- Steps the load of a submersible's skid leg outboard, up to the main girder.
- Datum: centre of the level 120 × 120 mm pad that it stands on, top face.
- Upper neighbour: the underside of a girder 100 mm wide with a 16 mm wall, 430 mm up and 190 mm outboard. Its corners are rounded to 24 mm, so the flat is 52 mm wide.
- The leg under the pad is centred 12 mm inboard.
- Worst load, on a rolling deck: 40 kN up and 7 kN athwart at the leg's foot, 800 mm below the pad.
- It gets welded to both neighbours, and the boat dives to 6000 m in seawater.
- Eight a year cover both sides of two boats.

A straight sloping tube joins the two faces: atan(190/430) = 23.8°, 470 mm long on its axis, the lower end mitred to sit level on the pad. The material is 316, to weld to its neighbours and live in the sea.

Moment decides the section. At the girder it is 40 × 0.202 + 7 × 1.23 = 16.7 kN m. A 100 × 100 × 16 tube has a modulus of about 112,000 mm³, so it bends to 149 MPa, or 157 with the axial load. With a 6 mm wall it would pass 260 MPa and yield. The 16 mm wall also matches the girder's.

Welding shuts both ends, so four 12 mm holes let the sea in. They lie in the middle of the fore and aft faces, where athwartships bending puts almost no stress. The 100 mm width leaves a ledge on the pad for the weld.

A level mitre would not seat at the upper end. It spreads the tube to 100/cos 23.8° = 109 mm athwartships, so its inboard and outboard walls, which carry the bending, would stand 3 to 24 mm clear of the girder's rounded corners and overhang its sides by 5 mm. So the upper end is coped to the girder's underside, climbs 12 mm up both corners and is cut flush with the girder's outboard side. Any higher, its outboard edge would thin from 3 mm to nothing. The welder bevels the walls from outside and fills the rest of the corners, for a full-penetration weld all round. The cope and the flush cut leave the joint a modulus of about 102,000 mm³, so it bears 164 MPa, or 173 with the axial load; 316 yields at 205.

The model, in CadQuery:

```python
"""Knee. The origin is the centre of the girder end, not the pad; x runs down the tube to the pad, y inboard, z fore and aft."""

from math import atan2, cos, degrees, radians, sin, tan
import cadquery as cq

FRAME_TOP, GIRDER_Y, GIRDER = 1430, 1145, (100, 200, 16)
BOX = (100, 100, 6)
FLOOD_HOLE = 12  # in every tube that its welds would shut, which the sea would crush
SKID_Y = 955
KNEE_Z = 800
KNEE_RISE = 12  # up the girder's rounded corners; higher, the outboard edge would thin to nothing


def sind(a):
    return sin(radians(a))


def cosd(a):
    return cos(radians(a))


def tand(a):
    return tan(radians(a))


GIRDER_LOW = FRAME_TOP - GIRDER[1]
KNEE_ANGLE = degrees(atan2(GIRDER_Y - SKID_Y, GIRDER_LOW - KNEE_Z))


def flooded_tube(w, h, wall, length, mitre):
    """Hollow section along x, mitred alike at both ends."""
    start = cq.Workplane("YZ").workplane(offset=-200)
    outside = start.rect(w, h).extrude(length + 400).edges("|X").fillet(1.5 * wall)
    inside = start.rect(w - 2 * wall, h - 2 * wall).extrude(length + 400).edges("|X").fillet(wall / 2)
    lean = w * tand(mitre)
    mitred = (
        cq.Workplane("XY")
        .polyline([(-lean, -w), (length - lean, -w), (length + lean, w), (lean, w)])
        .close()
        .extrude(h, both=True)
    )
    holes = (
        cq.Workplane("XY")
        .pushPoints([(length / 5, 0), (length * 4 / 5, 0)])
        .circle(FLOOD_HOLE / 2)
        .extrude(h, both=True)
    )
    return outside.cut(inside).intersect(mitred).cut(holes)


def make_knee():
    """Coped to the girder's underside and corners, flush with its outboard side; the welder adds the bevels."""
    inboard = cq.Vector(sind(KNEE_ANGLE), cosd(KNEE_ANGLE), 0)  # level, as the girder lies
    level = cq.Plane(origin=(0, 0, 0), xDir=inboard, normal=(0, 0, 1))
    length = (GIRDER_LOW + KNEE_RISE - KNEE_Z) / cosd(KNEE_ANGLE)
    tube = flooded_tube(*BOX[:2], GIRDER[2], length, KNEE_ANGLE).translate((-KNEE_RISE / cosd(KNEE_ANGLE), 0, 0))
    girder = (
        cq.Workplane(level)
        .center(0, GIRDER[1] / 2)
        .rect(GIRDER[0], GIRDER[1])
        .extrude(BOX[0], both=True)
        .edges("|Z")
        .fillet(1.5 * GIRDER[2])
    )
    outboard = cq.Workplane(level).center(-GIRDER[0], 0).rect(GIRDER[0], GIRDER[1]).extrude(BOX[0], both=True)
    return tube.cut(girder).cut(outboard)


result = make_knee()
```
